- Blanks off the place under a robot's forearm that is kept for the wiring of a later gripper. There is no opening there yet.
- Seat: a flat milled circle, 41 mm across and sunk less than 2 mm into the painted casting.
- Two M3 threads go through the wall, which is about 4 mm thick there. They lie opposite each other on a 28 mm circle about the seat's middle.
- It carries no load beyond knocks and a cleaning cloth. Hands pass over it, so no sharp edges.
- Dry indoor air.
- Ten a year.

A flat disc does the job, and at ten a year a laser-cut one needs no tooling.

It is 40 mm across, which leaves 0.5 mm all round in the seat for the coating and the scatter of the two threads. The two 3.4 mm holes on the 28 mm circle keep 4.3 mm of metal to the rim.

The sheet is 3.04 mm mild steel, stiff enough to lie flat under only two screws. An M3 x 8 then reaches 5 mm in and uses the whole thread.

Filing by hand takes the edge off the laser cut before powder coating, since the disc stands a little proud of the forearm.

The part in build123d (millimetres):

```python
"""Hand port cover."""

import math
from collections import namedtuple
from types import SimpleNamespace as Sizes
from build123d import *

X = Vector(1, 0, 0)
Y = Vector(0, 1, 0)
FINE = {14: 1}  # the fine thread of a socket
PITCH = {2: 0.4, 2.5: 0.45, 3: 0.5, 4: 0.7, 5: 0.8, 6: 1, 8: 1.25, 10: 1.5, 12: 1.75, 16: 2, **FINE}
CLEAR = {2: 2.4, 2.5: 2.9, 3: 3.4, 4: 4.5, 5: 5.5, 6: 6.6, 8: 9, 10: 11, 12: 13}
LEAD_IN = 0.5  # chamfer of seats and spigots
DECK_HEIGHT = 675
ROUND_PORT = 126


def along(x, z0, z1, half, across, deep):
    return (x, z0, x, z1, half, across, deep)


def upward(z, x0, x1, half, across, deep):
    return (x0, z, x1, z, half, across, deep)


def box(x0, z0, x1, z1, r=0):
    return [(x0, z0, r), (x1, z0, r), (x1, z1, r), (x0, z1, r)]


ARM_C = Sizes(
    name="C", at=(-442, 1560, DECK_HEIGHT), yaw=0, lean=0, pitch=0, wall=9, base_wall=22, big="32", paint="#dcdfe0", base_paint="#dcdfe0", wrist_paint="#dcdfe0",
    seam=223, shoulder=(0, 400), upper=340, offset=50, fore=370, elbow_seam=90, barrel=92,
    ranges=[(-240, 240), (-115, 125), (-90, 66), (-200, 200), (-120, 120), (-360, 360)], speeds=[360, 360, 450, 337, 450, 720], ratios=[80, 80, 80, 50, 80, 50],
    tower=[upward(-6, -104, 106, 89, 24, 24), upward(120, -104, 105, 100, 24, 24), upward(229, -103, 104, 104, 24, 24)],
    foot=Sizes(half=122, high=25, top=20, bolts=100), rear=Sizes(x=-150, half=72, outline=[(-156, -7, 0), (-40, -7, 0), (-40, 188, 9), (-156, 184, 0)], port_z=96, port=ROUND_PORT),
    base_covers=[Sizes(name="base cover", m=4, pad=None, window=box(-52, 72, 52, 162, 12), seats=[(box(-78, 50, 78, 212, 10), 88, [(x, z) for x in (-68, 68) for z in (116, 200)])])],
    loops=(42, 38, 25), run_y=70, arm_web=None, forearm_web=(176, 230, 318), forearm_marks=[], elbow_marks=[], forearm_plugs=[(116, 50, 52.5)], hand_port=Sizes(x=268, z=4, d=40, sheet=3.04, pcd=28),
    stop_r=85, stop_lug=None, hump=[(-200, 198), (-48, 277), (48, 277), (200, 235)],
    turret=[upward(218, -102, 102, 106, 60, 60), upward(250, -100, 100, 124, 40, 40), upward(290, -97, 97, 131, 22, 22), upward(340, -96, 96, 132, 16, 18), upward(400, -96, 96, 132, 14, 16)],
    turret_lugs=[], lug_holes=([], 6),
    turret_covers=[Sizes(name="shoulder cover", m=5, pad=[upward(338, -80, 80, 141, 8, 9), upward(408, -80, 80, 141, 8, 9)],
                         marks=[(-15, 473, 15, 473, 5, 138), (-15, 329, -13, 333, 4, 139.8), (15, 329, 13, 333, 4, 139.8)], seats=[
        ([(-130, 340, 0), (-60, 252, 60), (60, 252, 60), (130, 340, 0), (130, 520, 0), (-130, 520, 0)], 116, [(0, 485), (68, 452), (-68, 452), (64, 306), (-64, 306), (0, 261, 270)])])],
    arm=[along(0, -92, 92, 92, 10, 10), along(60, -70, 91, 92, 14, 14), along(110, -40, 88, 92, 15, 14), along(180, -26, 83, 92, 14, 14), along(240, -42, 78, 92, 14, 14),
         (351, -67, 329, 67, 92, 14, 14)],
    arm_root=[(170, -120), (218, -5), (218, 140)], motor_3=27, belt_3=450,
    arm_covers=[Sizes(name="elbow cover", m=4, pad=[(176, -19, 170, 75, 106, 10, 13), (349, -58, 331, 58, 106, 10, 13)], marks=[(248, 60, 272, 57, 11, 100), (230, -22, 254, -27, 11, 100)], seats=[
        ([(116, -10, 45), (190, -130, 0), (440, -130, 0), (440, 140, 0), (175, 140, 0), (116, 66, 45)], 77, [(339, 58), (315, -52), (230, 70), (210, -24), (129, 52, 150)])])],
    elbow=[(-84, -62, 55), (45, -62, 40), (96, 4, 0), (96, 101, 0), (-84, 101, 52)],
    forearm=[along(85, 0, 100, 52, 22, 20), along(180, 1, 100, 60, 22, 22), along(250, 2, 99, 67, 20, 22), along(310, 3, 98, 67, 17, 20), along(370, 4, 96, 67, 15, 18)],
    fitting=(285, 101),
    forearm_covers=[Sizes(name="wrist cover", m=3, pad=None, marks=[(259, z, 259, z, 7, 58) for z in (15, 86)], seats=[(box(182, -30, 440, 130), 47, [(191, 88), (191, 12), (304, 89), (304, 12), (408, 50)])])],
)


def circle_of(pcd, n, start=0.0):
    return [(pcd / 2 * math.cos(math.radians(start + 360 * k / n)), pcd / 2 * math.sin(math.radians(start + 360 * k / n))) for k in range(n)]


def rounded(corners):
    """The face in the x-y plane inside corners (x, y, radius)."""
    points, ends = [Vector(c[0], c[1]) for c in corners], []
    for k, p in enumerate(points):
        u, v = (points[k - 1] - p).normalized(), (points[(k + 1) % len(points)] - p).normalized()
        r, half = corners[k][2] if len(corners[k]) > 2 else 0, math.radians(u.get_angle(v)) / 2
        ends.append((p + u * (r / math.tan(half)), p + (u + v).normalized() * (r / math.sin(half) - r), p + v * (r / math.tan(half))) if r else (p, None, p))
    edges = []
    for (a, middle, b), after in zip(ends, ends[1:] + ends[:1]):
        edges += [Edge.make_three_point_arc(a, middle, b)] if middle is not None else []
        edges += [Edge.make_line(b, after[0])] if (b - after[0]).length > 1e-6 else []
    face = Face(Wire(edges))
    return face if face.normal_at().Z > 0 else -face


def prism(corners, y0, y1, edge=0):
    """An outline in the x-z plane, drawn out from y0 to y1."""
    solid = Solid.extrude(Pos(0, y0, 0) * (Plane.XZ * rounded(corners)), (0, y1 - y0, 0))
    return solid.fillet(edge, [e for k in (0, -1) for e in solid.faces().sort_by(Axis.Y)[k].edges()]) if edge else solid


def rod(d, start, end):
    start, end = Vector(start), Vector(end)
    return Solid.make_cylinder(d / 2, (end - start).length, Plane(start, z_dir=end - start))


def slab(way, level, depth=600):
    """All that lies beyond level, in the direction way."""
    return Plane(way * level, z_dir=way).location * Solid.make_box(1400, 1400, depth, Plane((-700, -700, 0)))


def spun(profile):
    """The solid of a profile of (diameter, z), turned about z."""
    return Solid.revolve(Face(Wire.make_polygon([(d / 2, 0, z) for d, z in profile])), 360, Axis.Z)


Cut = namedtuple("Cut", "kind way at d depth", defaults=(0, 0))


def holes(kind, plane, spots, d, depth, z=0.0):
    return [Cut(kind, plane.z_dir, plane.from_local_coords((x, y, z)), d, depth) for x, y in spots]


def tap_depth(cut):
    return cut.depth + 2 * PITCH[cut.d] * (cut.kind == "thread")


def tap_drill_depth(cut):
    return tap_depth(cut) + 2 * PITCH[cut.d]


def removed(cut):
    """The room that a feature leaves."""
    kind, way, at, d, depth = cut
    if kind == "face":
        return slab(way, at.dot(way))
    if kind in ("seat", "cover"):
        return prism(d, at.Y, at.Y + 90 * way.Y)
    place = Plane(at, x_dir=Y if abs(way.X) > 0.5 else X, z_dir=way).location
    if kind == "groove":
        with BuildSketch() as groove:
            SlotArc(Edge.make_circle(d[0], start_angle=d[2] / 2, end_angle=360 - d[2] / 2), d[1])
        return place * Solid.extrude(groove.face(), (0, 0, -depth))
    if kind == "keyway":
        return place * Rot(0, 0, 90 * abs(way.Z)) * Solid.extrude(rounded(box(-d[0] / 2, -d[1] / 2, d[0] / 2, d[1] / 2, d[0] / 2)), (0, 0, -depth))
    if kind == "flat":
        return place * Solid.extrude(rounded(box(-20, -d / 2, 20, d / 2)), (0, 0, 5))
    if kind == "back":
        return rod(d[0], at - way * depth, at)
    if kind == "fit":
        return place * spun([(0, 1), (d + 2 * LEAD_IN + 2, 1), (d, -LEAD_IN), (d, -depth), (0, -depth)])
    if kind in ("tap", "thread"):
        return place * spun([(0, 0), (d, 0), (d, -tap_depth(cut)), (d - PITCH[d], -tap_depth(cut)), (d - PITCH[d], -tap_drill_depth(cut)), (0, -tap_drill_depth(cut))])
    if kind == "sink":
        return place * spun([(0, 0), (2.24 * d, 0), (CLEAR[d], (CLEAR[d] - 2.24 * d) / 2), (CLEAR[d], -depth), (0, -depth)])
    return rod(d, at - way * depth, at)


def machined(cuts):
    return [removed(cut) for cut in cuts]


def make_plate(outline, thick, cuts=(), windows=()):
    """A flat piece from z = 0 up, with its windows (outlines) and holes."""
    with BuildPart() as part:
        with BuildSketch() as flat:
            add(rounded(outline))
            for window in windows:
                add(rounded(window), mode=Mode.SUBTRACT)
        extrude(flat.sketch, thick)
        if cuts:
            add(machined(cuts), mode=Mode.SUBTRACT)
    return part.part


def hand_port_cover():
    """Outline, thickness and holes of the blank over the place for a hand's wiring, under C's forearm."""
    p = ARM_C.hand_port
    return rectangle(p.d, p.d, p.d / 2), p.sheet, through("drill", circle_of(p.pcd, 2), CLEAR[3], p.sheet), []


def rectangle(width, depth, r=0):
    return box(-width / 2, -depth / 2, width / 2, depth / 2, r)


def through(kind, spots, d, thick):
    return holes(kind, Plane.XY, spots, d, thick, thick)


result = make_plate(*hand_port_cover())
```
